Middle frame of a fan-cooled servo motor. z runs back from the flange face, on the motor's axis.
- Holds a steel stator stack, 175.25 across, z 42 to 280, by its outside; 280 N·m peak. Runs at up to 95 °C, stored at -15 °C.
- Front shield: face at z 36, register 172.96 x 5.5, eight M8 screws at (±88, ±49) and (±49, ±88), reaching z 53.6.
- Rear shield: face at z 288, register 175.46 x 5.5, eight M8 at (±85, ±50) and (±50, ±85), reaching z 270.
- Four M12 fixing bolts at 45° on a 215 circle, heads behind a 13 mm flange; tools come from the rear.
- Four 6 mm pins at 315°, z 49, 59, 69, 79, clock the stator.
- Cooling air enters at the rear outside diameter 179 and leaves near the front.
- Room: 230 square, centred on the axis.
- 1,500 a year.

Long air channels of constant section point to an extrusion, in 6063-T6: a tube inside a 196 mm square skin of 3.5, with the channels between. It is sawn, faced to 252, bored and milled.

The stator is shrunk into a 175 bore from the rear, against a 1 mm shoulder at z 42. Of the 0.25 interference, heat takes 11.5e-6 x 175 x 75 = 0.15, so it stays tight at 95 °C. At -15 °C the wall reaches about 70,000 x 0.32 / 175 = 128 MPa, under the 170 yield.

Corner recesses run to z 85, with walls 59 from the centre planes. From a fixing bolt's centre that leaves 17 to each wall and 12.5 to the floor for the tool. They also open the corner channels. Three windows of 57 x 46 and eight slots of 13 x 38 serve the others, except the two flat ones on top, which end blind.

The part in FreeCAD (millimetres):

```python
"""Housing."""

import math
import FreeCAD as App
import Part
from FreeCAD import Vector

HALF = 98  # half the width of flange and housing, and the height of the axis
BEVEL = 16  # corner bevels of housing and rear shield
LEAD_IN = 0.5
THREADS = {3: (0.5, 2.5, 3.4), 4: (0.7, 3.3, 4.5), 5: (0.8, 4.2, 5.5), 8: (1.25, 6.8, 9), 12: (1.75, 10.2, 13)}  # pitch, tap drill, clearance
RECESS, RECESS_FLOOR, RECESS_END = 59, 95, 85  # the corner recesses that let a tool reach the fixing bolts
FRONT_SCREW = (88, 49)
HOUSING_FROM, HOUSING_TO = 36, 288
SKIN, TUBE_D, RAW_BORE = 3.5, 182, 170
CORNER_WEB, SIDE_WEB = 4, 3
WINDOW_W, WINDOW_FROM, WINDOW_TO, WINDOW_R = 57, 62, 108, 2.5
WINDOW_SIDES = (0, 180, 270)
PIPE_D, PIPE_AT = 11, (89, 37)  # the round air channels
SLOT_W, SLOT_TO, SLOT_AT, SLOT_R = 13, 100, 38, 2.5
WINDOW_DEEP, SLOT_DEEP, RECESS_EDGE = 6.9, 8, 1
VENT_D, VENT_Z = 6, 55
FRONT_REGISTER = 173
REAR_REGISTER = 175.5
REGISTER_L = 5.5
TIE_DEPTH = 20  # M8 threads in both ends
PIN_L = 10
PIN_HOLE = 5.98
PIN_ANGLE, PIN_PLACES = 315, range(49, 80, 10)  # in the floor of a corner recess
STATOR_D = 175
STACK_FROM = 42
REAR_SCREW = (85, 50)

ORIGIN = Vector(0, 0, 0)
AXIS = Vector(0, 0, 1)


def polar(radius, angle):
    return radius * math.cos(math.radians(angle)), radius * math.sin(math.radians(angle))


def slope(angle, length):
    return length * math.tan(math.radians(angle))


def eight_of(x, y):
    return [(x, y), (y, x), (-y, x), (-x, y), (-x, -y), (-y, -x), (y, -x), (x, -y)]


def around(shape, angles=(0, 90, 180, 270)):
    """Copies of a shape, turned about the axis."""
    return [shape.rotated(ORIGIN, AXIS, a) for a in angles]


def section(*points):
    """Half of a round body from (radius, z) points."""
    corners = [Vector(r, 0, z) for r, z in points]
    return Part.Face(Part.makePolygon(corners + corners[:1]))


def prism(points, z_from, z_to):
    corners = [Vector(x, y, z_from) for x, y in points]
    return Part.Face(Part.makePolygon(corners + corners[:1])).extrude(Vector(0, 0, z_to - z_from))


def upright(shape):
    """The edges that run along the axis."""
    return [e for e in shape.Edges if e.BoundBox.ZLength > 1]


def drill_depth(size, depth):
    return depth + 3 * THREADS[size][0]


def tapped(size, depth, point=140):
    """What drill and tap take out of a blind hole, from z = 0 down."""
    core, drilled = THREADS[size][1] / 2, drill_depth(size, depth)
    half = section((0, 1), (size / 2, 1), (size / 2, -depth), (core, -depth), (core, -drilled), (0, -drilled - slope(90 - point / 2, core)))
    return half.revolve(ORIGIN, AXIS, 360)


def recesses(edge=0.0):
    """The four corner recesses, from z = 0 up; edge: the chamfer where their walls meet the sides."""
    one = prism([(RECESS, RECESS), (HALF - edge, RECESS), (HALF + 5, RECESS - 5 - edge), (HALF + 5, HALF + 5), (RECESS - 5 - edge, HALF + 5), (RECESS, HALF - edge)], 0, RECESS_END)
    one = one.cut(Part.makeCylinder(RECESS_FLOOR, RECESS_END))
    inner = [e for e in upright(one) if math.hypot(e.CenterOfMass.x, e.CenterOfMass.y) < RECESS_FLOOR + 1]
    return around(one.makeFillet(2, inner))


def housing_profile():
    """The extrusion: a tube inside a square skin, with the air channels between them."""
    length, start = HOUSING_TO - HOUSING_FROM, Vector(0, 0, HOUSING_FROM)
    inside = HALF - SKIN

    # one of the two channels in a corner, beside the diagonal web
    web = CORNER_WEB / math.sqrt(2)
    bevel = 2 * inside - (BEVEL - 2)  # x + y along the bevel
    corner = prism([(RECESS + web, RECESS), (inside, RECESS), (inside, bevel - inside), ((bevel + web) / 2, (bevel - web) / 2)], HOUSING_FROM, HOUSING_TO)
    corner = corner.cut(Part.makeCylinder(RECESS_FLOOR, length, start))
    corner = corner.makeFillet(2, upright(corner))
    corners = around(corner) + around(corner.mirror(ORIGIN, Vector(1, -1, 0)))

    # one of the two channels in a side, beside the middle web
    channel = Part.makeBox(inside, (WINDOW_W - SIDE_WEB) / 2, length, Vector(0, SIDE_WEB / 2, HOUSING_FROM))
    channel = channel.cut(Part.makeCylinder(TUBE_D / 2, length, start))
    channel = channel.makeFillet(1.5, upright(channel))
    sides = around(channel) + around(channel.mirror(ORIGIN, Vector(0, 1, 0)))

    pipes = [Part.makeCylinder(PIPE_D / 2, length, Vector(x, y, HOUSING_FROM)) for x, y in eight_of(*PIPE_AT)]

    profile = prism(eight_of(HALF, HALF - BEVEL), HOUSING_FROM, HOUSING_TO)
    profile = profile.makeFillet(2, upright(profile))
    profile = profile.cut(Part.makeCylinder(RAW_BORE / 2, length, start))
    return profile.cut(corners + sides + pipes)


def housing_bore():
    """From the front: the shield's register, the stator's shoulder and its seat, and the rear shield's register."""
    front, seat, rear, step = FRONT_REGISTER / 2, STATOR_D / 2, REAR_REGISTER / 2, HOUSING_TO - REGISTER_L - LEAD_IN
    return [(front + 0.8, HOUSING_FROM), (front, HOUSING_FROM + 0.8), (front, STACK_FROM), (seat, STACK_FROM), (seat, step - 2 * LEAD_IN), (rear, step), (rear, HOUSING_TO - 0.8), (rear + 0.8, HOUSING_TO)]


def opening(width, z_from, z_to, radius, depth, across=0):
    """A rounded rectangle, sunk into the side that looks toward +x."""
    box = Part.makeBox(depth + 1, width, z_to - z_from, Vector(HALF - depth, across - width / 2, z_from))
    return box.makeFillet(radius, [e for e in box.Edges if e.BoundBox.XLength > 1])


housing = housing_profile()
housing = housing.cut(section((0, HOUSING_FROM), *housing_bore(), (0, HOUSING_TO)).revolve(ORIGIN, AXIS, 360))
housing = housing.cut(recesses(RECESS_EDGE)).removeSplitter()

windows = around(opening(WINDOW_W, WINDOW_FROM, WINDOW_TO, WINDOW_R, WINDOW_DEEP), WINDOW_SIDES)
housing = housing.cut(windows)
slots = []
for across in (-SLOT_AT, SLOT_AT):
    slots += around(opening(SLOT_W, WINDOW_FROM, SLOT_TO, SLOT_R, SLOT_DEEP, across))
housing = housing.cut(slots)

vent = Part.makeCylinder(VENT_D / 2, HALF - PIPE_AT[0] + 1, Vector(PIPE_AT[1], PIPE_AT[0], VENT_Z), Vector(0, 1, 0))
pins = [Part.makeCylinder(PIN_HOLE / 2, PIN_L + 1, Vector(*polar(RECESS_FLOOR - PIN_L, PIN_ANGLE), z), Vector(*polar(1, PIN_ANGLE), 0)) for z in PIN_PLACES]
housing = housing.cut([vent] + pins)

rear_hole = tapped(8, TIE_DEPTH)
front_hole = rear_hole.rotated(ORIGIN, Vector(1, 0, 0), 180)
screws = [front_hole.translated(Vector(x, y, HOUSING_FROM)) for x, y in eight_of(*FRONT_SCREW)]
screws += [rear_hole.translated(Vector(x, y, HOUSING_TO)) for x, y in eight_of(*REAR_SCREW)]
housing = housing.cut(screws)

result = housing.removeSplitter()
Part.show(result)
```
